A robot's brake pin slides in an aluminium casting and is struck sideways with about 120 N whenever it stops the motor; something must guide it without wearing loose, in 9,000 joints a year. Heights count from the casting's face, where a hole 9 mm across goes right through 9 mm of metal: the hardened pin is 5.96 mm across and carries an 11 mm collar, its lower end and the collar's underside stand at -7.7 and 3 mm when released, and it rises 2.5 mm to brake. The blow then lands at 6.5 mm, and a 3 mm spring under the pin rests at -8 mm.

The blow tips the pin, and its edge would soon dent bare aluminium. A steel cup, turned from 42CrMo4 and pressed in with 0.04 mm of grip, takes that edge load.

Its head rises 2.5 mm above the casting, 0.5 mm short of the released collar. With the brake set, the pin is then guided over 7.7 mm, and the blow lands 4 mm above the edge: 120 x 11.7 / 7.7 = 182 N there. A flush cup would guide 5.2 mm and see 120 x 11.7 / 5.2 = 270 N.

The head is 11 mm across and stops the cup at its depth. The 6 mm bore has 0.04 mm of play before pressing; the grip closes it by about 0.01 mm, which leaves 0.03 mm. A 1 mm floor carries the spring, and a 1.5 mm hole in it lets air in and out as the pin moves.

The model, in CadQuery:

```python
"""Large pin guide."""

import cadquery as cq

EDGE = 0.5  # lead-in chamfers, and cut edges that a hand meets
PRESS = 0.04
PIN_GUIDE_DEPTH = 9
PIN_D, PIN_COLLAR_D = 6, 11
GUIDE_D, GUIDE_HEAD, GUIDE_FLOOR, GUIDE_VENT = 9, 2.5, 1, 1.5

spring_seat = GUIDE_FLOOR - PIN_GUIDE_DEPTH
d = GUIDE_D + PRESS

result = (
    cq.Workplane("XY")
    .circle(d / 2)
    .extrude(-PIN_GUIDE_DEPTH)
    .faces("<Z")
    .edges()
    .chamfer(EDGE)
    .faces(">Z")
    .workplane()
    .circle(PIN_COLLAR_D / 2)
    .extrude(GUIDE_HEAD)
    .faces(">Z")
    .workplane()
    .hole(PIN_D, GUIDE_HEAD - spring_seat)
    .faces(">Z")
    .edges()
    .chamfer(0.3)
    .faces(">Z")
    .workplane()
    .hole(GUIDE_VENT)
)
```
